- This is the last housing of a 10 kg robot arm. It tilts ±125° in a fork and turns the drive through a right angle to the tool.
- Datum: wrist centre; y along the tilt axis, x toward the tool.
- Tilt reducer at −y: output Ø62 with its face at y = −38, eight M4 threads on a 38 circle, and a Ø4 pin hole on the same circle. It arrives after the head is in the fork, so its screws can be reached only from +y.
- At +y: a 50 × 65 × 7 bearing at y = 42 to 49 and a 48 × 62 × 8 lip seal at 33 to 41. Both run on a fixed sleeve, which comes in through the fork after those screws.
- Tool reducer: body Ø62, 28 long, flange Ø80 seated at x = 63, eight M3 on 71, a Ø3 pin hole on the same circle, and a grease O-ring round the body.
- Inside: two greased mitre gears, 30 mm pitch diameter, backs 30 from the centre.
- The fork's faces are at y = −42 and 53.
- Peak tilt torque 56 N m; coolant mist outside.
- 300 a year.

Two bores that cross at right angles and a grease-tight room suit a casting. I use A356 in sand, since the head hangs at the arm's far end.

The barrel is Ø100 round a Ø60 gear room, which leaves 20 mm of wall for the bearing and seal seats and for two M6 grease ports. An 8 mm wall closes the room toward the tilt reducer. The eight screws go through it from inside: their heads span 38 + 7 = 45 mm, so they pass straight through the Ø48 seal and the bearing. Liquid gasket round them on the joint face keeps the grease from creeping out by their holes.

The bearing's seat and the tilt reducer's seat are cut from opposite ends but must share one axis. A Ø20 datum bore through the 8 mm wall is cut together with the bearing's seat; the other side is set from it, and a core plug then shuts it.

In front the body steps down to Ø80 to match the tool reducer's flange, which leaves 9 mm round its pilot for the M3 threads.

The part in CadQuery (millimetres):

```python
"""Wrist head."""

import math
import cadquery as cq

SMALL_BLEND = 2
LEAD = 0.5  # lead-in of bores and spigots
BEARING_GRIP = 0.02
CORD_LEAD = (2, 20)  # depth and angle of the cone at each bore that a grease O-ring enters
NOTCH_W, NOTCH_H = 3.2, 3  # zero notches: at zero a 3 mm blade drops into both of a pair
REAM_STOCK, REAM_RUN = 0.2, 1  # a dowel hole is drilled so much smaller and deeper
DIAMOND_4_D = 4
DIAMOND_3_D, DIAMOND_3_LENGTH = 3, 8
PITCH = {3: 0.5, 6: 1}
TAP_DRILL = {3: 2.5, 6: 5}
CLEARANCE = {4: 4.5}
WAVE_20_OUT_D, WAVE_20_OUT_CIRCLE, WAVE_20_OUT_SCREWS, WAVE_20_DOWEL_R = 62, 38, 8, 19
WAVE_17_CIRCLE, WAVE_17_SCREWS, WAVE_17_BODY, WAVE_17_DEPTH = 71, 8, 62, 28
OUTPUT_5_Y = -38
HEAD_D, HEAD_NEAR, HEAD_FAR, HEAD_WALL_Y, HEAD_BORE = 100, -40, 50, -30, 60
HEAD_STEPS = ((92, 48), (80, 63))
HEAD_PAD_Z, HEAD_PAD_X, HEAD_PAD_Y = 56, (-22, 20), (0, 36)
HEAD_RIB_X, HEAD_RIB_Y, HEAD_RIB_L, HEAD_RIB_W, HEAD_RIB_Z = 40, 13, 12, 6, 51
HEAD_PORT_Y = 8  # grease goes in under the gear room and out behind it
ZERO_6 = 135  # notches in the head's front and in the rim of the flange that carries the tool
SUPPORT_BEARING = (50, 65, 7)
SUPPORT_Y = 42
HEAD_SEAL, HEAD_SEAL_Y, HEAD_SEAL_LEAD = (48, 62, 8), 33, (2, 20)  # shuts the gear room inboard of that bearing, and runs on the sleeve
HEAD_DATUM_D = 20

SEAT_6_X = HEAD_STEPS[1][1]
HEAD_PAD_MID = (sum(HEAD_PAD_X) / 2, sum(HEAD_PAD_Y) / 2)
NEAR_FACE = HEAD_NEAR - 0.2


def polar(r, angle):
    return r * math.cos(math.radians(angle)), r * math.sin(math.radians(angle))


def circle(d, count, start=0.0):
    return [polar(d / 2, start + 360 * k / count) for k in range(count)]


def boss(at, length, width, radius, start, end, rim):
    """A boss that narrows upwards, with its top rim rounded."""
    return (
        cq.Workplane("XY", origin=(*at, start))
        .placeSketch(cq.Sketch().rect(length, width).vertices().fillet(radius))
        .extrude(end - start, taper=2)
        .faces(">Z")
        .edges()
        .fillet(rim)
    )


def stepped(plane, points, d, depth, drill, drill_depth):
    """Holes of d down to depth, and of the drill's size below."""
    hole = (
        cq.Workplane("XZ")
        .polyline([
            (0, 0), (d / 2, 0), (d / 2, -depth), (drill / 2, -depth),
            (drill / 2, -drill_depth), (0, -drill_depth - 0.3 * drill),
        ])
        .close()
        .revolve(360, (0, 0), (0, 1))
        .val()
    )
    return plane.pushPoints(points).eachpoint(lambda loc: hole.moved(loc), True)


def tapped(plane, points, d, depth, through=0):
    """through: the drill's depth, where it passes a wall or stops short in it."""
    return stepped(plane, points, d, depth, TAP_DRILL[d], through or depth + 3 * PITCH[d])


# skin
(wide, shoulder), (narrow, end) = HEAD_STEPS
nose = (
    cq.Sketch()
    .polygon([
        (0, 0), (0, wide / 2), (shoulder - 1, wide / 2),
        (shoulder + 1, narrow / 2), (end, narrow / 2), (end, 0), (0, 0),
    ])
    .vertices(cq.selectors.NearestToPointSelector((shoulder - 1, wide / 2, 0)))
    .fillet(3)
    .reset()
    .vertices(cq.selectors.NearestToPointSelector((shoulder + 1, narrow / 2, 0)))
    .fillet(1.5)
    .reset()
)
head = (
    cq.Workplane("XZ", origin=(0, HEAD_FAR, 0))
    .circle(HEAD_D / 2)
    .extrude(HEAD_FAR - HEAD_NEAR + 2)
    .union(cq.Workplane("XY").placeSketch(nose).revolve(360, (0, 0), (1, 0)))
    .cut(cq.Workplane("XY", origin=(-60, -60, -60)).box(140, NEAR_FACE + 60, 120, centered=False))
)

# gauge pad
pad = boss(HEAD_PAD_MID, HEAD_PAD_X[1] - HEAD_PAD_X[0], HEAD_PAD_Y[1] - HEAD_PAD_Y[0], 3, 40, HEAD_PAD_Z, 1)
head = (
    head.union(pad)
    .edges(cq.selectors.BoxSelector(
        (HEAD_PAD_X[0] - 1, HEAD_PAD_Y[0] - 1, 43),
        (HEAD_PAD_X[1] + 1, HEAD_PAD_Y[1] + 1, 52),
        boundingbox=True,
    ))
    .fillet(SMALL_BLEND)
)

# ribs and the web between them
for y in (-HEAD_RIB_Y, HEAD_RIB_Y):
    head = (
        head.union(boss((HEAD_RIB_X, y), HEAD_RIB_L, HEAD_RIB_W, 1.5, 38, HEAD_RIB_Z, 0.8))
        .edges(cq.selectors.BoxSelector(
            (HEAD_RIB_X - HEAD_RIB_L / 2 - 1, y - HEAD_RIB_W / 2 - 1, 41),
            (HEAD_RIB_X + HEAD_RIB_L / 2 + 1, y + HEAD_RIB_W / 2 + 1, 47),
            boundingbox=True,
        ))
        .fillet(1)
    )
head = head.union(
    cq.Workplane("XY", origin=(HEAD_RIB_X + 2, 0, 38))
    .rect(HEAD_RIB_L - 6, 2 * HEAD_RIB_Y)
    .extrude(HEAD_RIB_Z - 3 - 38, taper=2)
)

# reducer 5 output, datum bore, gear room, lip seal and support bearing
output_r, datum_r, room_r = WAVE_20_OUT_D / 2, HEAD_DATUM_D / 2, HEAD_BORE / 2
seal_r, bearing_r = HEAD_SEAL[1] / 2, (SUPPORT_BEARING[1] - BEARING_GRIP) / 2
head = head.cut(
    cq.Workplane("XY")
    .polyline([
        (0, NEAR_FACE),
        (output_r + LEAD, NEAR_FACE),
        (output_r, NEAR_FACE + LEAD),
        (output_r, OUTPUT_5_Y),
        (datum_r + LEAD, OUTPUT_5_Y),
        (datum_r, OUTPUT_5_Y + LEAD),
        (datum_r, HEAD_WALL_Y),
        (room_r, HEAD_WALL_Y),
        (room_r, HEAD_SEAL_Y),
        (seal_r, HEAD_SEAL_Y),
        (seal_r, SUPPORT_Y - 1),
        (seal_r + math.tan(math.radians(HEAD_SEAL_LEAD[1])), SUPPORT_Y),
        (bearing_r, SUPPORT_Y),
        (bearing_r, HEAD_FAR - LEAD),
        (bearing_r + LEAD, HEAD_FAR),
        (0, HEAD_FAR),
    ])
    .close()
    .revolve(360, (0, 0), (0, 1))
)

# gear room towards axis 6, and reducer 6 pilot
pilot_r, pilot_x = WAVE_17_BODY / 2, SEAT_6_X - WAVE_17_DEPTH - 1
head = head.cut(
    cq.Workplane("XY")
    .polyline([
        (0, 0),
        (0, 22),
        (pilot_x, 22),
        (pilot_x, pilot_r),
        (SEAT_6_X - CORD_LEAD[0], pilot_r),
        (SEAT_6_X, pilot_r + CORD_LEAD[0] * math.tan(math.radians(CORD_LEAD[1]))),
        (SEAT_6_X, 0),
    ])
    .close()
    .revolve(360, (0, 0), (1, 0))
)

# output screws and dowel
output = cq.Workplane("XZ", origin=(0, OUTPUT_5_Y, 0))
dowel_x, dowel_z = polar(WAVE_20_DOWEL_R, 180 / WAVE_20_OUT_SCREWS)
head = head.cut(
    output.pushPoints(circle(WAVE_20_OUT_CIRCLE, WAVE_20_OUT_SCREWS)).circle(CLEARANCE[4] / 2).extrude(-11)
).cut(
    output.pushPoints([(dowel_x, -dowel_z)]).circle(DIAMOND_4_D / 2).extrude(OUTPUT_5_Y - HEAD_WALL_Y - 1)
)

# reducer 6 screws and dowel
front = cq.Workplane("YZ", origin=(SEAT_6_X, 0, 0))
head = head.cut(
    tapped(front, circle(WAVE_17_CIRCLE, WAVE_17_SCREWS, 180 / WAVE_17_SCREWS), 3, 11)
).cut(
    stepped(
        front,
        [polar(WAVE_17_CIRCLE / 2, 360 / WAVE_17_SCREWS)],
        DIAMOND_3_D,
        DIAMOND_3_LENGTH / 2,
        DIAMOND_3_D - REAM_STOCK,
        DIAMOND_3_LENGTH / 2 + REAM_RUN,
    )
)

# gauge pad screws
head = head.cut(
    tapped(
        cq.Workplane("XY", origin=(0, 0, HEAD_PAD_Z)),
        [(HEAD_PAD_MID[0] + x, HEAD_PAD_MID[1] + 6) for x in (-8, 8)],
        3,
        6,
    )
)

# grease ports, in and out
port_depth = (HEAD_D - HEAD_BORE) / 2 + 1
head = head.cut(
    tapped(cq.Workplane("YX", origin=(0, HEAD_PORT_Y, -HEAD_D / 2)), [(0, 0)], 6, 8, port_depth)
).cut(
    tapped(cq.Workplane("ZY", origin=(-HEAD_D / 2, HEAD_PORT_Y, 0)), [(0, 0)], 6, 8, port_depth)
)

# zero notch of axis 6
notch_inner, notch_outer = narrow / 2 - 3, narrow / 2 + 1.5 * NOTCH_W
head = head.cut(
    front.pushPoints([polar((notch_inner + notch_outer) / 2, ZERO_6)])
    .slot2D(notch_outer - notch_inner, NOTCH_W, ZERO_6)
    .extrude(-NOTCH_H)
)

result = head
```
